A flexible shaft coupling has two packs of thin steel discs with a rigid middle piece between them. Design that piece. All positions are on a 43 mm circle and the same on both end faces.

- Each pack is fixed to it at 32.5, 57.5, 212.5 and 237.5° by M4 screws that reach 5.8 mm past the face. Bushes with a nose 5.47 mm across and 0.9 mm long centre the pack.
- At 122.5, 147.5, 302.5 and 327.5° the packs' other screws intrude from each side by 5.4 mm. They are 7.5 mm across at most, don't touch this piece, and tilt with the pack by up to 1°.
- Torque 4.5 N m both ways, up to 6,000 rpm.
- Outside diameter at most 60 mm. Keep it light.
- 50,000 a year.

Screws from both ends set the length. Two threads of 5.8 mm need 11.6 mm in one hole, and two opposed heads need 10.8 mm, so 12.4 mm clears both. That lets the four M4 threads run straight through and serve both packs.

Each thread opens at both faces into a seat 5.5 mm across and 1.1 mm deep. The bush's nose fits it with 0.03 mm of play and doesn't reach the bottom, so the pack bears on the face.

The other four holes are 8.3 mm, 0.4 mm clear all round the intruding parts; 1° of tilt moves these by under 0.2 mm. The outside is 53 mm, which leaves 0.85 mm of wall beyond the holes. That is thin, but they carry nothing: 4.5 N m puts only 52 N on each of the four screws.

7075 aluminium keeps the weight down and holds a thread well. The ring is turned with a 26 mm bore, then drilled from both faces and tapped.

CAD program (CadQuery, mm):

```python
"""Coupling ring."""

import math
import cadquery as cq

COUPLING_D = 53
COUPLING_EDGE = 0.5
RING_L = 12.4
RING_BORE = 26
PACK_PCD = 43
PAIR_ANGLE = 12.5
PACK_M = 4
HEAD_HOLE = 8.3
LEAF_HOLE = 5.5
BUSH_SEAT = 1.1


def polar(radius, angle):
    return radius * math.cos(math.radians(angle)), radius * math.sin(math.radians(angle))


def hole_pairs(*angles):
    """The coupling's bolts stand in pairs about each of these angles."""
    return [polar(PACK_PCD / 2, angle + side * PAIR_ANGLE) for angle in angles for side in (-1, 1)]


def level(z):
    return cq.Workplane("XY", origin=(0, 0, z))


RING_BOLTS, HUB_BOLTS = hole_pairs(45, 225), hole_pairs(135, 315)


def annulus(outside, bore, z=0):
    return level(z).circle(outside / 2).circle(bore / 2)


def circles(places, diameter, z=0):
    return level(z).pushPoints(places).circle(diameter / 2)


ring = (
    annulus(COUPLING_D, RING_BORE)
    .extrude(RING_L)
    .edges("%CIRCLE")
    .chamfer(COUPLING_EDGE)
    .cut(circles(HUB_BOLTS, HEAD_HOLE).extrude(RING_L))
    .cut(circles(RING_BOLTS, PACK_M).extrude(RING_L))
)
for z in (0, RING_L - BUSH_SEAT):
    ring = ring.cut(circles(RING_BOLTS, LEAF_HOLE, z).extrude(BUSH_SEAT))

result = ring
```
